Between the front flange and rear bracket of a 60 mm square servo motor, something must hold the wound stator, insulate it at 200 V and carry 55 W to the outside. Depths are from the mounting face: the core, 56.6 mm across with a 35.1 mm bore, lies from 14.8 to 60.8 mm, and its wiring ends at 68.8; the flange meets it at 8.8 with a 38.97 mm spigot in a 55 mm well with its floor at 7, and the bracket at 69.8 with a 35.97 mm spigot, 2.4 mm long. Four M3 screws pass at 16 and 26.3 mm from the centre lines, M5 screws with 8.5 mm heads must reach the flange's 70 mm circle from behind, a 25.8 × 14.8 mm socket plate faces outward 32.8 mm from the axis, 61 mm deep and 5.7 mm off centre, and the rear bearing adds 134 N sideways; 60,000 are needed yearly.

Moulding bakelite straight round the stator gives insulation, structure and a heat path in one shot, with no air between coil and skin. An alumina filler is needed for the heat.

The outside is a 60 mm square with its corners recessed to a 5.3 mm root, which lets the M5 heads pass. Half a degree of draft narrows it toward the front, so the cover over the core goes from 1.6 mm down to 1.2 mm. That is thin, which is what the heat wants.

A 54.6 mm nose fills the flange's well but for 0.1 mm at its end and 0.2 mm or more round it, left for sealant. The 39 and 36 mm seats are bored after moulding, so that both ends run true to the stator's bore. The screw holes are 3.4 mm and leave 1.1 mm of wall toward the core and about 1.3 mm toward the outside. A raised pad takes the socket plate flush. Beyond the core the bore widens by 1 degree a side, to release the mandrel.

The part in CadQuery (millimetres):

```python
"""Body."""

import math
import cadquery as cq

FRAME = 60
BODY_Z = 8.8
BRACKET_Z = 69.8
FLAT_W = 39  # a side of the body, between two corner recesses
RECESS_R = 5.3
EDGE_R = 0.6
DRAFT = 0.5
SMALL_DRAFT = 1
CORE_DRAFT = 4
LEAD_IN = 0.4
SCREW_OUT, SCREW_ASIDE = 26.3, 16  # from the centre lines; each side has one tie screw
SPIGOT_D = 39
WELL_Z = 7
TEETH = 12
CORE_INSET = 1.7  # the core's back follows the body's outline, 56.6 across, and carries the heat out to its skin
BORE_D = 35.1
CORE_Z, STACK = 14.8, 46
CORE_END_Z = CORE_Z + STACK
TOOTH_W = 4.7
NECK_X = 18.5
YOKE_X = 25.2
SLOT_R = 0.5
TIE_NOTCH_D = 5.6
LINER_T = 0.19
BRIDGE_H, BRIDGE_R = 2.5, 0.5
CHEEK_T, INNER_CHEEK_H, OUTER_CHEEK_H = 0.95, 4.6, 6.5
PEG_FOOT = (2.4, 3, 1.2)
COIL_X0, COIL_X1, COIL_Y = NECK_X + LINER_T, YOKE_X - LINER_T, TOOTH_W / 2 + LINER_T
COIL_BUILD, COIL_SLOPE = 3.9, 17  # at the yoke, and how it thins toward the shoe
WEDGE_W, WEDGE_TO = 1.4, 19  # resin that closes each slot, and runs on between the cheeks
BURIED_H, BURIED_X = 4, 21.4  # the thin resin between the coils, to that height, and under the board, from that far out, is left off
TERMINAL_X = 26.4
TERMINAL_Y = 1.9
TERMINAL_D = 0.8
TERMINAL_L = 6
BLOCK_W = 6.2
HORN_H = 6.7
RING_Z = CORE_END_Z + HORN_H
RING_T, RING_R0, RING_R1 = 1, 19.4, 27.8
RING_TAB_X0, RING_TAB_X1, RING_TAB_R = -9.2, 2, 1
PIN_PROUD = 0.3
PIN_END_Z = RING_Z + RING_T + PIN_PROUD
EARTH_ANGLE, EARTH_AT, EARTH_D, EARTH_Z = 120, 30.3, 2.1, 5
EARTH_HEAD_D, EARTH_BITE = 2.2, 3  # the pin's thicker rear end, and how far it is driven into the core
EARTH_CHAMFER = 0.3
STRAP_T, STRAP_W, STRAP_CURL, STRAP_TIP, STRAP_Z = 0.4, 2.5, 265, 0.42, 66  # 1 mm2 of copper, against the 0.75 of the motor's cable
PAD_X1, PAD_Y, PAD_Z = 8.2, 32.8, 52.1
NOSE_D, NOSE_PLAY = 54.6, 0.1  # fills the flange's well, but for a film of sealant
FRONT_SEAT_Z, REAR_SEAT_D, REAR_SEAT_DEEP = 8.9, 36, 3.5
NOSE_Z = WELL_Z + NOSE_PLAY
TIE_HOLE = 3.4
POWER_X, POWER_Z = -5.7, 61
INSERT_D, INSERT_L = 3, 3  # M2
POWER_INSERTS = (22, 11)  # for a plug whose cable leaves to the front, or to the back
POWER_PLATE = (25.8, 14.8, 1)
POWER_PLATE_R = 0.8
POWER_BASE = (18, 8.6, 3.2)
POWER_PITCH, POWER_PIN_D = 3.7, 0.9
TAIL_Y = 30.6


def tan(angle):
    return math.tan(math.radians(angle))


def polar(radius, angle):
    return radius * math.cos(math.radians(angle)), radius * math.sin(math.radians(angle))


def pinwheel(x, y):
    return [(x, y), (-y, x), (-x, -y), (y, -x)]


def level(z):
    return cq.Workplane("XY", origin=(0, 0, z))


def at_front(part):
    """A part turned over, onto the front end of the core."""
    return part.rotate((0, 0, 0), (1, 0, 0), 180).translate((0, 0, CORE_Z))


def at_rear(part):
    return part.translate((0, 0, CORE_END_Z))


PITCH_ANGLE = 360 / TEETH
TIE_SCREWS = pinwheel(SCREW_ASIDE, SCREW_OUT)
EARTH_SPOT = polar(EARTH_AT, EARTH_ANGLE)
POWER_PIN_XS = [(k - 1.5) * POWER_PITCH for k in range(4)]  # earth, U, V, W
TAIL_SPOTS = [(POWER_X + x, TAIL_Y) for x in POWER_PIN_XS]
TERMINAL_SPOTS = [(TERMINAL_X, side * TERMINAL_Y) for side in (1, -1)]  # start and finish of a coil
POWER_INSERT_SPOTS = [(POWER_X + a * POWER_INSERTS[0] / 2, POWER_Z + b * POWER_INSERTS[1] / 2) for a in (-1, 1) for b in (-1, 1)]


def cross_outline(z, inset=0, edge_r=EDGE_R):
    """The motor's section: a square with a recess over each mounting screw."""
    half, arm = FRAME / 2 - inset, FLAT_W / 2 - inset
    corners = zip(pinwheel(half, arm), pinwheel(arm, arm), pinwheel(arm, half))
    points = [cq.Vector(x, y, 0) for corner in corners for x, y in corner]
    face = cq.Face.makeFromWires(cq.Wire.makePolygon(points, close=True))
    face = face.fillet2D(edge_r, [v for v in face.Vertices() if max(abs(v.X), abs(v.Y)) > half - 0.01])
    face = face.fillet2D(RECESS_R + inset, [v for v in face.Vertices() if max(abs(v.X), abs(v.Y)) < arm + 0.01])
    return face.outerWire().moved(cq.Location(cq.Vector(0, 0, z)))


def turned(points):
    """A section of radii and depths, revolved about z."""
    return cq.Workplane("XZ").polyline(points).close().revolve(360, (0, 0, 0), (0, 1, 0))


def bore_section(d, mouth, floor, lead=LEAD_IN):
    """A bore with a lead-in at its mouth."""
    way = math.copysign(lead, floor - mouth)
    return [(0, mouth), (d / 2 + lead, mouth), (d / 2, mouth + way), (d / 2, floor), (0, floor)]


def make_core():
    notches = (
        level(CORE_Z)
        .polarArray(math.hypot(SCREW_ASIDE, SCREW_OUT), math.degrees(math.atan2(SCREW_OUT, SCREW_ASIDE)), 360, 4)
        .circle(TIE_NOTCH_D / 2)
        .extrude(STACK)
    )

    def on_notch(edge):
        c = edge.Center()
        return any(abs(math.dist((c.x, c.y), spot) - TIE_NOTCH_D / 2) < 0.01 for spot in TIE_SCREWS)

    return (
        level(CORE_Z)
        .add(cross_outline(CORE_Z, CORE_INSET))
        .toPending()
        .extrude(STACK)
        .cut(notches)
        .edges("|Z")
        .filter(on_notch)
        .fillet(SLOT_R)
    )


def cheek_half(x):
    """A cheek ends short of its neighbours, so that the resin flows between them."""
    return x * tan(PITCH_ANGLE / 2) - WEDGE_W / 2 / math.cos(math.radians(PITCH_ANGLE / 2))


def cheek_outline(x0, x1):
    return cq.Workplane("XY").polyline([(x0, -cheek_half(x0)), (x1, -cheek_half(x1)), (x1, cheek_half(x1)), (x0, cheek_half(x0))]).close()


def flared_bore():
    """The bore, as it widens beyond an end of the core, which is z = 0."""
    length = STACK / 4
    return turned([(0, 0), (BORE_D / 2, 0), (BORE_D / 2 + length * tan(SMALL_DRAFT), length), (0, length)])


def inner_cheek():
    return cheek_outline(BORE_D / 3, NECK_X).extrude(INNER_CHEEK_H)


def outer_cheek():
    """It follows the coil's end, and has a foot that lies on the core."""
    foot = cq.Workplane("XY", origin=(YOKE_X + CHEEK_T / 2, 0, 0)).box(
        PEG_FOOT[0] - CHEEK_T / 2, PEG_FOOT[1], PEG_FOOT[2], centered=(False, True, False)
    )
    return (
        cq.Workplane("XY", origin=(YOKE_X, 0, 0))
        .box(CHEEK_T, 2 * cheek_half(YOKE_X), OUTER_CHEEK_H, centered=(False, True, False))
        .edges("|X and >Z")
        .fillet(COIL_BUILD)
        .union(foot)
    )


def terminal_block():
    """The rear outer cheek, which carries the connection board."""
    return cheek_outline(YOKE_X, FRAME).extrude(HORN_H).intersect(level(0).circle(RING_R1).extrude(HORN_H))


def coil_bundle(spread=0):
    """The outside of a coil. It thickens toward the yoke as the slot widens."""
    build = COIL_BUILD + spread * tan(COIL_SLOPE)
    section = cq.Sketch().rect(STACK + 2 * (BRIDGE_H + build), 2 * (COIL_Y + build)).vertices().fillet(BRIDGE_R + build)
    return (
        cq.Workplane("ZY", origin=(COIL_X1 + spread, 0, 0))
        .placeSketch(section)
        .extrude(COIL_X1 - COIL_X0 + 2 * spread, taper=COIL_SLOPE)
    )


def make_ring():
    """A ring, with a tab that reaches out to the socket's face plate."""
    tab = PAD_Y - POWER_PLATE[2]
    return (
        level(RING_Z)
        .circle(RING_R1)
        .extrude(RING_T)
        .union(
            cq.Workplane("XY", origin=(RING_TAB_X0, RING_R0, RING_Z))
            .box(RING_TAB_X1 - RING_TAB_X0, tab - RING_R0, RING_T, centered=False)
        )
        .edges("|Z")
        .filter(lambda e: e.Center().y > RING_R0)
        .fillet(RING_TAB_R)
        .cut(level(RING_Z).circle(RING_R0).extrude(RING_T))
    )


def earth_pin_section():
    shank, head, step, end = EARTH_D / 2, EARTH_HEAD_D / 2, CORE_END_Z - EARTH_BITE - EARTH_Z, PIN_END_Z - EARTH_Z
    return [(0, 0), (shank - EARTH_CHAMFER, 0), (shank, EARTH_CHAMFER), (shank, step), (head, step + EARTH_CHAMFER), (head, end - EARTH_CHAMFER), (head - EARTH_CHAMFER, end), (0, end)]


def make_earth_pin():
    """It runs through the core. One knurl bites into the bare edges of the last sheets, the other into the flange."""
    return turned(earth_pin_section())


STRAP_EYES = (EARTH_HEAD_D / 2, POWER_PIN_D / 2)
STRAP_L = math.sqrt(math.dist(EARTH_SPOT, TAIL_SPOTS[0]) ** 2 - (STRAP_EYES[0] - STRAP_EYES[1]) ** 2)
STRAP_TURN = math.degrees(math.atan2(TAIL_Y - EARTH_SPOT[1], TAIL_SPOTS[0][0] - EARTH_SPOT[0]) + math.atan2(STRAP_EYES[0] - STRAP_EYES[1], STRAP_L))


def make_earth_strap():
    """Joins the socket's earth contact to the earth pin, on which its origin lies. Each end is curled and crimped."""
    pin, tail = STRAP_EYES
    start, end = -90, STRAP_CURL - 90
    middle = (start + end) / 2

    def curl(radius, angle, tip):
        (x, y), (dx, dy) = polar(radius, angle), polar(tip, angle + 90)
        return x + dx, y + dy

    def at_pin(radius, angle, tip=0):
        x, y = curl(radius, angle, tip)
        return -x, y

    def at_tail(radius, angle, tip=0):
        x, y = curl(radius, angle, tip)
        return STRAP_L + x, tail - pin + y

    return (
        cq.Workplane("XY")
        .moveTo(*at_pin(pin, end, STRAP_TIP))
        .lineTo(*at_pin(pin, end))
        .threePointArc(at_pin(pin, middle), at_pin(pin, start))
        .lineTo(*at_tail(tail, start))
        .threePointArc(at_tail(tail, middle), at_tail(tail, end))
        .lineTo(*at_tail(tail, end, STRAP_TIP))
        .lineTo(*at_tail(tail + STRAP_T, end, STRAP_TIP))
        .lineTo(*at_tail(tail + STRAP_T, end))
        .threePointArc(at_tail(tail + STRAP_T, middle), at_tail(tail + STRAP_T, start))
        .lineTo(*at_pin(pin + STRAP_T, start))
        .threePointArc(at_pin(pin + STRAP_T, middle), at_pin(pin + STRAP_T, end))
        .lineTo(*at_pin(pin + STRAP_T, end, STRAP_TIP))
        .close()
        .extrude(STRAP_W)
    )


def power_socket_foot():
    face = cq.Workplane("XZ", origin=(POWER_X, PAD_Y, POWER_Z))
    base = face.box(*POWER_BASE, centered=(True, True, False), combine=False)
    return (
        cq.Workplane("XZ", origin=(POWER_X, PAD_Y, POWER_Z))
        .box(*POWER_PLATE, centered=(True, True, False))
        .edges("|Y")
        .fillet(POWER_PLATE_R)
        .union(base)
    )


def body_block():
    """The body's outside, with the nose in front and the pad for the power socket."""
    lean = (BRACKET_Z - BODY_Z) * tan(DRAFT)
    block = cq.Solid.makeLoft([cross_outline(BRACKET_Z), cross_outline(BODY_Z, lean, EDGE_R - lean)], True)
    nose = level(BODY_Z).circle(NOSE_D / 2).extrude(NOSE_Z - BODY_Z, taper=CORE_DRAFT)
    pad_lean = (BRACKET_Z - PAD_Z) * tan(DRAFT)
    pad = (
        cq.Workplane("XZ", origin=(0, PAD_Y, 0))
        .polyline([(-FLAT_W / 2, BRACKET_Z), (PAD_X1, BRACKET_Z), (PAD_X1 - pad_lean, PAD_Z), (-FLAT_W / 2 + pad_lean, PAD_Z)])
        .close()
        .extrude(PAD_Y - (FRAME / 2 - CORE_INSET))
    )
    return cq.Workplane(obj=block).union(nose).union(pad)


def wound_stator():
    """The room of all that the resin buries: core, coils, insulators, board, earth, socket and inserts.
    The resin that creeps into the slots, between the wires and round their ends is left off"""
    middle = CORE_Z + STACK / 2
    tooth = (
        coil_bundle(LINER_T)
        .translate((0, 0, middle))
        .union(at_front(inner_cheek()))
        .union(at_front(outer_cheek()))
        .union(at_rear(inner_cheek()))
        .union(at_rear(terminal_block()))
        .union(
            cq.Workplane("XY", origin=(BURIED_X, 0, CORE_END_Z))
            .box(YOKE_X - BURIED_X, BLOCK_W, HORN_H, centered=(False, True, False))
        )
        .union(level(PIN_END_Z - TERMINAL_L).pushPoints(TERMINAL_SPOTS).circle(TERMINAL_D / 2).extrude(TERMINAL_L))
    )
    stator = make_core().union(level(middle).circle(YOKE_X + CHEEK_T).extrude(STACK / 2 + BURIED_H, both=True))
    for k in range(TEETH):
        stator = stator.union(tooth.rotate((0, 0, 0), (0, 0, 1), k * PITCH_ANGLE))
    wedges = (
        level(middle)
        .polarArray(WEDGE_TO - NECK_X / 4, PITCH_ANGLE / 2, 360, TEETH)
        .rect(NECK_X / 2, WEDGE_W)
        .extrude(STACK / 2 + INNER_CHEEK_H, both=True)
    )
    return (
        stator.cut(wedges)
        .union(make_ring())
        .union(make_earth_pin().translate((*EARTH_SPOT, EARTH_Z)))
        .union(make_earth_strap().rotate((0, 0, 0), (0, 0, 1), STRAP_TURN).translate((*EARTH_SPOT, STRAP_Z)))
        # the contacts' tails, which turn toward the connection board
        .union(level(POWER_Z).pushPoints(TAIL_SPOTS).circle(POWER_PIN_D / 2).extrude(PIN_END_Z - POWER_Z))
        .union(power_socket_foot())
        .union(cq.Workplane("XZ", origin=(0, PAD_Y, 0)).pushPoints(POWER_INSERT_SPOTS).circle(INSERT_D / 2).extrude(INSERT_L))
    )


body = (
    body_block()
    .cut(wound_stator())
    .cut(level(0).circle(BORE_D / 2).extrude(BRACKET_Z + 1))
    .cut(at_front(flared_bore()))
    .cut(at_rear(flared_bore()))
    .cut(turned(bore_section(SPIGOT_D, NOSE_Z, FRONT_SEAT_Z)))
    .cut(turned(bore_section(REAR_SEAT_D, BRACKET_Z, BRACKET_Z - REAR_SEAT_DEEP)))
    .cut(level(0).pushPoints(TIE_SCREWS).circle(TIE_HOLE / 2).extrude(BRACKET_Z + 1))
)

result = body
```
